- Joins a display figure's hand to its forearm. The hand twists all round and flexes 45° each way; both are set by hand and must stay.
- Datum: centre of the hand's ball, z up into the forearm.
- Hand: a ball of 16 mm radius with a slot 10.3 mm wide, and a 3 x 26 mm spring pin across it through the datum. Inside the ball there is room 7.4 mm round the datum.
- Forearm: a 10.3 mm bore from z = 15.7 to 39, where it opens into the hollow arm. An M4 set screw enters it from the side at z = 26.
- The twist should be adjustable, and the hand must not pull out.
- Someone may pull sideways at the fingertips, 115 mm below the datum, with 20 N.
- Dry, indoors. Make 100 a year.

Bright 10 mm aluminium bar fits both the bore and the slot with 0.3 mm of play, so its outside needs no turning. It is cut 41 mm long, from z = -5 to 36, grooved, chamfered at both ends and cross-drilled.

The set screw runs in a groove 4.3 mm wide and 7 mm across, centred at z = 26. Its floor takes the screw's pressure, which sets the friction of the twist, and its walls keep the hand from pulling out.

A 3 mm cross hole at the datum grips the spring pin, and the hand turns on the pin's ends. The lower end's corner is under 7.1 mm from the datum, so it swings freely inside the ball.

The pull gives 20 N x 115 mm = 2.3 N m at the cross hole. The bar keeps about 48 mm³ there in its weaker direction, so the stress is 48 MPa. At the groove, inside the bore, it is much the same. Both are far below the alloy's yield of some 240 MPa.

The part in CadQuery (millimetres):

```python
"""Wrist pin. Turns in the forearm; the hand hinges on the spring pin through its end."""

import cadquery as cq

EDGE = 0.5  # lead-in chamfers
FLEX_PIN = (3, 26)
WRIST_PIN_D, WRIST_PIN_IN, WRIST_PIN_OUT, WRIST_GROOVE_AT, WRIST_GROOVE_D, WRIST_GROOVE_W = 10, 5, 36, 26, 7, 4.3  # from the ball's centre

pin = (
    cq.Workplane("XY", origin=(0, 0, -WRIST_PIN_IN))
    .circle(WRIST_PIN_D / 2)
    .extrude(WRIST_PIN_IN + WRIST_PIN_OUT)
    .edges("%CIRCLE")
    .chamfer(EDGE)
)
groove = (
    cq.Workplane("XY", origin=(0, 0, WRIST_GROOVE_AT - WRIST_GROOVE_W / 2))
    .circle(WRIST_PIN_D / 2)
    .circle(WRIST_GROOVE_D / 2)
    .extrude(WRIST_GROOVE_W)
)
flex_hole = cq.Workplane("YZ").circle(FLEX_PIN[0] / 2).extrude(WRIST_PIN_D, both=True)

result = pin.cut(groove).cut(flex_hole)
```
